Needed: 2,000 a year of the board that closes a wardrobe's cabinet above and anchors it to the wall. Measure x from the centre line and y back from the sides' front edges.

- The sides' inner faces stand at x ±486 and are 539 mm deep. Each carries 8 mm dowels, 20 mm proud, at y 78, 270 and 462, and bolts at y 110 and 430 for 15 mm cams, 12 high, centred 34 mm from the side.
- A header fills y 0 to 16 between the sides and rises 55 mm above this board.
- The divider below, at x 0, has 8 mm dowels, 10 mm of each for this board, at y 198 and 406. It takes 4 mm screws from above at y 166 and 502.
- Two wall brackets on top, at x ±300, have 4 mm screws at y 502 and 522 that reach 12.8 mm into the board.
- Loads: up to 240 N down from the divider; 60 N forward, shared by the brackets.

The header takes the first 16 mm of depth, so the board starts behind it and measures 972 by 523 by 16 mm. It is edge-glued pine with its grain along the width.

The cams go in from above, where the header hides them. Their 12.5 mm bores leave 3.5 mm of wood below. The divider's screws are countersunk in the same face, and its dowels enter 11 mm deep holes from below.

With 240 N in the middle it bends 240 × 972³ / (48 × 10,000 × 178,500) = 2.6 mm.

The bracket screws get 2.6 mm pilots, 13 mm deep, so they grip over most of the thickness and do not show inside. The rear pair sits 17 mm from the back edge. Boring from both faces and both ends, then varnish, completes the board.

The part in CadQuery (millimetres):

```python
"""Top."""

import cadquery as cq

WIDTH = 1040
DEPTH = 560
T = 16  # edge-glued pine boards
TRIM_T = 18  # crowns and plinths
BACK_T = 3
INNER = WIDTH / 2 - TRIM_T - T  # centre line to a side's inner face
CASE_D = DEPTH - TRIM_T - BACK_T
HANDS = -1, 1
BOARD_PILOT = (2.6, 13)
CASE_SCREW = 4
CLEAR = 0.5  # added to a screw for its through hole
DOWEL_D, DOWEL_L, DOWEL_IN = 8, 30, 10  # DOWEL_IN goes into a board's face, the rest into an edge
DOWEL_Y, CAM_Y = (78, 270, 462), (110, 430)  # in floor and top
GLUE_ROOM = 0.1  # on a dowel's hole
FACE_HOLE, EDGE_HOLE = (DOWEL_D + GLUE_ROOM, DOWEL_IN + 1), (DOWEL_D + GLUE_ROOM, DOWEL_L - DOWEL_IN + 1)
CAM_D, CAM_H, CAM_BACK = 15, 12, 34  # standard 15 mm cam for a 34 mm bolt
BOLT_WAY = 8
DIVIDER_SCREW_Y = (166, 502)
UPPER_DOWEL_Y = (198, 406)
BRACKET_SCREWS = (25, 45)
BRACKET_X, WALL_Y = 300, CASE_D + BACK_T + 5

# Origin: mid-thickness, on the centre line at y = 0
top = cq.Workplane("XY", origin=(0, T, 0)).box(2 * INNER, CASE_D - T, T, centered=(True, False, True))

# Bolt ways and dowel holes in the ends
for hand in HANDS:
    end = cq.Workplane("YZ", origin=(hand * INNER, 0, 0))
    top = (
        top.copyWorkplane(end)
        .pushPoints([(y, 0) for y in CAM_Y])
        .circle(BOLT_WAY / 2)
        .cutBlind(-hand * (CAM_BACK - 3))
        .copyWorkplane(end)
        .pushPoints([(y, 0) for y in DOWEL_Y])
        .circle(EDGE_HOLE[0] / 2)
        .cutBlind(-hand * EDGE_HOLE[1])
    )

# Cams, divider screws and bracket pilots from above
upper = cq.Workplane("XY", origin=(0, 0, T / 2))
top = (
    top.copyWorkplane(upper)
    .pushPoints([(hand * (INNER - CAM_BACK), y) for hand in HANDS for y in CAM_Y])
    .hole(CAM_D, CAM_H + 0.5)
    .copyWorkplane(upper)
    .pushPoints([(0, y) for y in DIVIDER_SCREW_Y])
    .cskHole(CASE_SCREW + CLEAR, 2 * CASE_SCREW, 90)
    .copyWorkplane(upper)
    .pushPoints([(hand * BRACKET_X, WALL_Y - y) for hand in HANDS for y in BRACKET_SCREWS])
    .hole(*BOARD_PILOT)
)

# Divider dowels from below
top = (
    top.copyWorkplane(cq.Workplane("XY", origin=(0, 0, -T / 2)))
    .pushPoints([(0, y) for y in UPPER_DOWEL_Y])
    .circle(FACE_HOLE[0] / 2)
    .cutBlind(FACE_HOLE[1])
)

result = top
```
